A 15 mm wide, 1.5 mm thick webbing strap holds a patient's wrist in a hand exoskeleton, and it needs something soft between itself and the skin.

- Over the wrist the strap's middle line follows an arc of 41.5 mm radius. The pad covers about 90 degrees of it, from 53 degrees on one side of the top to 40 on the other.
- The pad is sewn to the strap. A 9 mm wide band also holds it there: it passes over the strap and is glued to the pad's two long edges. It fits round a pad 19 mm wide and 4 mm thick.
- The strap may have to hold the wrist against 25 N.
- Sweat and disinfectant must not soak in.

Yearly need: 100.

Closed-cell foam is soft and takes up no liquid, and a strip of it can be cut from sheet without a mould. The strip is cut flat and bends to the wrist as the strap is drawn tight.

The holding band fixes the section at 19 x 4 mm. That leaves 2 mm of foam beyond each edge of the webbing, so the strap's edges do not reach the skin.

On the wrist the pad's middle line has a radius of 38.75 mm. Over 93 degrees that makes a strip 63 mm long. Spread over 63 x 19 mm, the 25 N comes to about 0.02 MPa on average. How comfortable that is over a session has to be tried on wearers.

CAD program (FreeCAD, mm):

```python
"""Wrist pad."""

import FreeCAD as App
import Part
from FreeCAD import Vector
from math import cos, radians, sin

WEB_T = 1.5
STRAP_ARCS = {"wrist": ((-15, -1), 41.5), "palm": ((11, -25.5), 68)}  # centre and radius
PAD_W = 19
PAD_T = 4
PAD_BEARINGS = {"wrist": (-53, 40), "palm": (-34, 21)}


def polar(radius, angle, centre):
    return Vector(centre[0] + radius * sin(radians(angle)), centre[1] + radius * cos(radians(angle)), 0)


def band(centre, radius, first, last, thickness):
    """The face between two offsets of an arc: the section of a bent sheet or strap."""
    inner, outer = [
        [polar(r, angle, centre) for angle in (first, (first + last) / 2, last)]
        for r in (radius - thickness / 2, radius + thickness / 2)
    ]
    edges = [
        Part.Arc(*inner).toShape(),
        Part.LineSegment(inner[-1], outer[-1]).toShape(),
        Part.Arc(*reversed(outer)).toShape(),
        Part.LineSegment(outer[0], inner[0]).toShape(),
    ]
    return Part.Face(Part.Wire(edges))


centre, radius = STRAP_ARCS["wrist"]
first, last = PAD_BEARINGS["wrist"]

section = band(centre, radius - (WEB_T + PAD_T) / 2, first, last, PAD_T)
section.translate(Vector(0, 0, -PAD_W / 2))

result = section.extrude(Vector(0, 0, PAD_W))
Part.show(result)
```
